Please design the small gear on the motor shaft of a miniature servo. Measure heights from the motor's front face.

The shaft is Ø0.6 and stands out 1.6. A knurl of Ø0.64 runs from 0.7 to 1.3. The shaft's rear end can be supported while you press. The mating wheel has 43 teeth of module 0.15, 20° pressure angle, shifted inward by 0.35 module. Its tips are Ø6.65, its axis is 3.9 away, and it lies between 0.9 and 1.5. The reduction wanted is about 4.8.

The gear must pass through a Ø2.2 hole in a deck that ends at 0.6. Another wheel sweeps past at 2.8, to within 0.8 of the shaft's axis. Speed reaches 40,000 rpm, torque 0.15 mN m at stall, with a trace of grease. We build 300,000 servos a year, with one of these in each.

Nine teeth give 43 / 9 = 4.78, and (9 + 43) × 0.15 / 2 is exactly the 3.9 centre distance. So few teeth would be deeply undercut, so I shift them outward by 0.35 module, which matches the wheel. The tips come to Ø1.74 and clear the deck hole by 0.23 all round.

The load is small, 0.15 / 0.675 = 0.22 N at a tooth, but the speed is high, so I mould it in acetal for low friction.

The bore is 0.59, a light press on the shaft, and the knurl bites to stop it turning. It is blind and 1.1 deep: its floor lands on the shaft's tip and sets the height without a gauge. The gear then spans 0.5 to 2.5, past both faces of the wheel. The closed end also gives a place for one central gate, away from the teeth.

The model, in CadQuery:

```python
"""Motor pinion, closed end up. Its lower end is at z = 0, which is 0.5 above the motor's front face."""

from math import acos, cos, pi, radians, sin, tan
import cadquery as cq

WALL = 0.6  # the deck's thickness
FIT = 0.05  # a side, by which the bore's mouth is wider than the shaft
DECK_TOP = 9.9  # from the base of the servo's case, as is PINION_Z; the motor's front face is at DECK_LOW
DECK_LOW = DECK_TOP - WALL
CENTRES = 3.9
STAGE_1 = (0.15, 9, 43)
PRESSURE_ANGLE, FLANK_POINTS = 20, 7
SHIFT, THINNING = 0.35, 0.05  # in modules: the pinions' shift, and each gear's half of the backlash
PINION_ADDENDUM, WHEEL_ADDENDUM, TIP_CLEARANCE = 1.3, 0.65, 0.2  # in modules, from the pitch circle and to the mate's root
PINION_ROOT_ROUND = 0.3
PINION_Z, PINION_LENGTH, PINION_PRESS = 9.8, 2, 0.01  # its blind bore stops on the tip of the motor's shaft
MOTOR_SHAFT = 0.6
MOTOR_SHAFT_OUT = 1.6


def polar(r, angle):
    return r * cos(angle), r * sin(angle)


def involute(angle):
    return tan(angle) - angle


def teeth_outline(module, teeth, shift, tip, root, root_round):
    """Involute teeth with round roots, the first pointing along +x."""
    alpha = radians(PRESSURE_ANGLE)
    pitch = module * teeth / 2
    thick = module * (pi / 2 + 2 * shift * tan(alpha) - THINNING)

    def half(r):
        return thick / (2 * pitch) + involute(alpha) - involute(acos(min(pitch * cos(alpha) / r, 1)))

    step, foot = 2 * pi / teeth, root + root_round * module
    flank = [foot + (tip - foot) * k / (FLANK_POINTS - 1) for k in range(FLANK_POINTS)]
    outline = cq.Workplane("XY").moveTo(*polar(foot, -half(foot)))
    for k in range(teeth):
        middle = k * step
        outline = (
            outline.spline([polar(r, middle - half(r)) for r in flank[1:]], includeCurrent=True)
            .lineTo(*polar(tip, middle + half(tip)))
            .spline([polar(r, middle + half(r)) for r in reversed(flank[:-1])], includeCurrent=True)
            .threePointArc(polar(root, middle + step / 2), polar(foot, middle + step - half(foot)))
        )
    return outline.close()


def tip_radii(stage):
    """Of a stage's pinion and wheel."""
    module, pinion, wheel = stage
    return module * (pinion / 2 + PINION_ADDENDUM), module * (wheel / 2 + WHEEL_ADDENDUM)


def pinion_outline(stage):
    (module, pinion, _), (tip, mate) = stage, tip_radii(stage)
    return teeth_outline(module, pinion, SHIFT, tip, CENTRES - mate - TIP_CLEARANCE * module, PINION_ROOT_ROUND)


result = (
    pinion_outline(STAGE_1)
    .extrude(PINION_LENGTH)
    .faces("<Z")
    .workplane(origin=(0, 0, 0))
    .cskHole(MOTOR_SHAFT - PINION_PRESS, MOTOR_SHAFT + 2 * FIT, 90, depth=DECK_LOW + MOTOR_SHAFT_OUT - PINION_Z)
)
```
